Background: the moving half of a prosthetic knee. It joins the thigh's connector to the axle and works the damper that brakes the knee.

Datum: the knee axis; x forward, z up, knee straight.
- Axle: 10 mm, in two flanged bushes, 12 mm outside, 9 mm long, flange 18 x 1 mm. The frame's cheeks are 35 mm apart.
- Connector: base 34 mm across at z 21, M16 x 1.5 stud 14 mm long, pulled with 25 kN; 4 mm cross pin at z 16, its hole reamed through rotor and stud together once the stud is tight.
- Damper: 8 mm pin at x -19.9, z 13.4; eye 14 mm wide over its bushes; 5.9 kN.
- The damper's head, 15.4 mm wide, rises to z 5 just behind the axis.
- Stop pads: 90 N m at 50 degrees above forward when straight; 69 degrees below forward after 125 degrees of bend.
- Left end: ring magnet 23 x 19 x 2 mm.
- Outdoors, wet; 1,500 a year.

The damper's 5.9 kN and the stud's 25 kN meet within 24 mm of the axis, so I mill the piece from a block of 7075-T6. Bush seats and crank bore are reamed in one set-up to keep axle and pin parallel. The bush bore has a 0.5 mm chamfer at both ends, because a bush is pressed in from each. Without it a bush starts on a sharp edge and the flange may not sit down.

It is 32.8 mm wide. With two 1 mm flanges that leaves 0.2 mm between the cheeks. A 14.4 mm fork takes the damper's eye between lugs 9.2 mm thick.

The damper's head needs the middle of the hub, so a slot 16.4 mm wide is cut up to z 6.5. That leaves 14.5 mm of metal for the stud's thread. The hub is 9.5 mm in radius, with 11.5 mm collars at the ends, where the axle bears hardest.

Both stop faces point at the axis, so they land flat on their pads. A groove 1.5 mm deep locates the magnet. Anodising protects the outside.

The model, in OpenSCAD:

```openscad
// Rotor.

$fn = 96;
eps = 0.01;

function polar(radius, angle, centre = [0, 0]) = centre + radius * [cos(angle), sin(angle)];

// Points along an arc, both ends included.
function arc(centre, radius, from, to) =
    let (n = ceil(abs(to - from) * $fn / 360))
    [for (i = [0:n]) polar(radius, from + (to - from) * i / max(n, 1), centre)];

DOME_D = 34;
STUD_D = 16;
LOCK_PIN_D = 4;
LOCK_PIN_Z = -5;
PIN_D = 8;

NOSE_ANGLE = 50;
LUG_RISE = 14;
ROTOR_W = 32.8;
ROTOR_TOP = 21;
HUB_R = 9.5;
// the axle bears hardest at the hub's ends; the damper's head lies between their collars
COLLAR_R = 11.5;
COLLAR_Y = 11.5;
// the damper's dead centre lies beyond the flexion stop
CRANK = 24;
CRANK_RISE = 34;
FORK_W = 14.4;
FORK_X = -11.3;
CRANK_AT = polar(CRANK, 180 - CRANK_RISE);
LUG_REACH = CRANK * cos(CRANK_RISE - LUG_RISE);
LUG_R = CRANK * sin(CRANK_RISE - LUG_RISE);
LUG_CORNER = 5.5;
LUG_ROOT = 8;
NOSE_ROOT = 4.2;
HUB_RELIEF_W = 16.4;
HUB_RELIEF_Z = 6.5;
LUG_HEEL = polar(LUG_REACH + LUG_R - LUG_CORNER, 180 - LUG_RISE);
KNEE_BUSH_OD = 12;
MAGNET_BORE = 19;
MAGNET_GROOVE = [MAGNET_BORE - 0.1, 25.5, 1.5];
MAGNET_RUN_OUT = 5;  // the groove's rear wall stands clear of the lug's root

// Lug and nose on a hub of that radius.
module rotor_side(hub) {
    rear = 180 - LUG_RISE + asin(LUG_ROOT / (hub + LUG_ROOT));
    front = acos((HUB_R + NOSE_ROOT) / (hub + NOSE_ROOT));
    nose_root_at = [HUB_R + NOSE_ROOT,
                    HUB_R * tan(NOSE_ANGLE) - NOSE_ROOT * tan((90 - NOSE_ANGLE) / 2)];
    polygon(concat(
        // lug
        arc(CRANK_AT, LUG_R, 180 - asin((ROTOR_TOP - CRANK_AT[1]) / LUG_R), 180 - LUG_RISE),
        arc(polar(LUG_CORNER, 90 - LUG_RISE, LUG_HEEL), LUG_CORNER, 180 - LUG_RISE, 270 - LUG_RISE),
        arc(polar(hub + LUG_ROOT, rear), LUG_ROOT, 90 - LUG_RISE, rear - 180),
        // hub
        arc([0, 0], hub, rear, 360 + front),
        arc(polar(hub + NOSE_ROOT, front), NOSE_ROOT, 180 + front, 180),
        // nose
        arc(nose_root_at, NOSE_ROOT, 180, 90 + NOSE_ANGLE),
        [[DOME_D / 2, DOME_D / 2 * tan(NOSE_ANGLE)], [DOME_D / 2, ROTOR_TOP]]
    ));
}

// Room for the damper's head when the knee is straight.
module hub_relief() {
    translate([0, 0, HUB_RELIEF_Z - 2 * HUB_R])
        linear_extrude(2 * HUB_R)
            hull()
                for (x = [2 * FORK_X - HUB_R - 1, HUB_R + 1])
                    translate([x, 0]) circle(d = HUB_RELIEF_W);
}

module magnet_groove() {
    translate([0, ROTOR_W / 2 + eps, 0])
        rotate([90, 0, 0])
            linear_extrude(MAGNET_GROOVE[2] + eps)
                difference() {
                    hull()
                        for (x = [-MAGNET_RUN_OUT, 0])
                            translate([x, 0]) circle(d = MAGNET_GROOVE[1]);
                    circle(d = MAGNET_GROOVE[0]);
                }
}

// Countersink down along z, from diameter sink to diameter d.
module sink(d, sink) {
    translate([0, 0, -eps])
        cylinder(h = (sink - d) / 2 + eps, r1 = sink / 2 + eps, r2 = d / 2);
}

// Hole across the whole rotor, countersunk at its +y end.
module cross_hole(at, d, sink = 0) {
    translate([at[0], ROTOR_W / 2, at[1]])
        rotate([90, 0, 0]) {
            translate([0, 0, -1]) cylinder(h = ROTOR_W + 2, d = d);
            if (sink > d) sink(d, sink);
        }
}

module rotor_holes() {
    cross_hole([0, 0], KNEE_BUSH_OD, KNEE_BUSH_OD + 1);
    // the same chamfer for the right bush
    translate([0, -ROTOR_W / 2, 0])
        rotate([-90, 0, 0])
            sink(KNEE_BUSH_OD - 1, KNEE_BUSH_OD + 1);
    cross_hole(CRANK_AT, PIN_D, PIN_D + 0.8);
    translate([0, 0, HUB_RELIEF_Z - 3])
        cylinder(h = ROTOR_TOP - HUB_RELIEF_Z + 3 + eps, d = STUD_D);
    cross_hole([0, ROTOR_TOP + LOCK_PIN_Z], LOCK_PIN_D);
}

module rotor() {
    difference() {
        union() {
            rotate([90, 0, 0])
                linear_extrude(2 * (COLLAR_Y + eps), center = true)
                    rotor_side(HUB_R);
            for (s = [-1, 1])
                translate([0, s * (ROTOR_W / 2 + COLLAR_Y) / 2, 0])
                    rotate([90, 0, 0])
                        linear_extrude(ROTOR_W / 2 - COLLAR_Y, center = true)
                            rotor_side(COLLAR_R);
        }
        translate([FORK_X - CRANK, -FORK_W / 2, -1.5 * ROTOR_TOP])
            cube([CRANK, FORK_W, 3 * ROTOR_TOP]);
        hub_relief();
        magnet_groove();
        rotor_holes();
    }
}

rotor();
```
